A pallet truck's tiller arm hinges on two lugs that stand on top of a round steel post, 48 mm across. The hinge is a 12 mm pin, 38 mm above the post's top. A 10 mm pin, 11.5 mm ahead of the hinge and 16.4 below it, anchors a spring and stops the arm at both ends of its swing. Both pins must sit tight in the lugs. Measured from the post's middle, a lug may take up the space from 11 to 21.5 mm sideways, between the spring and the arm's yoke, and a cover leaves it a radius of 30 mm round the hinge. People lean on the grips, 450 mm above the hinge, with 400 N. Two per truck, 400 a year.

The stop pin governs. With 400 N at 450 mm against a stop only 20 mm from the hinge, it takes 9 kN, half of it in each lug. In a 10 mm plate that is 4,500 / (10 x 10) = 45 MPa on the hole, and 9 mm of steel remains between the two holes.

Round the hinge I use a radius of 28.5, inside the cover's 30. From there the sides run straight down to a foot 23 wide, which is all that the round post offers 21 mm off its middle.

The foot is the weakest section. The push makes 400 N x 0.488 m = 195 N m there, 98 in each lug, and 10 x 23² / 6 = 882 mm³ gives 111 MPa. That calls for S355.

The lug is laser cut and welded to the post. Both holes are finished after welding, so that the pins press in straight through the pair.

CAD program (CadQuery, mm):

```python
"""Tiller lug, drawn lying flat: the hinge is at the origin, y is up on the truck, -x is ahead and z runs through the thickness."""

import math
import cadquery as cq

HINGE_Z = 798
NECK_TOP = 760
LUG_T = 10
LUG_R = 28.5
NECK_W = 23
ANCHOR_R = 20
ANCHOR_ANGLE = 145
ANCHOR_D = 10


def polar(r, angle):
    return (r * math.cos(math.radians(angle)), r * math.sin(math.radians(angle)))


ANCHOR = polar(ANCHOR_R, 90 + ANCHOR_ANGLE)  # x and y from the hinge


def make_tiller_lug():
    x, y = NECK_W / 2, NECK_TOP - HINGE_Z
    # where the flank from the neck's corner touches the round head
    touch = math.degrees(math.atan2(y, x) + math.acos(LUG_R / math.hypot(x, y)))
    return (
        cq.Workplane("XY")
        .moveTo(-x, y)
        .lineTo(x, y)
        .lineTo(*polar(LUG_R, touch))
        .threePointArc((0, LUG_R), polar(LUG_R, 180 - touch))
        .close()
        .moveTo(0, 0)
        .circle(12 / 2)
        .moveTo(*ANCHOR)
        .circle(ANCHOR_D / 2)
        .extrude(LUG_T)
    )


result = make_tiller_lug()
```
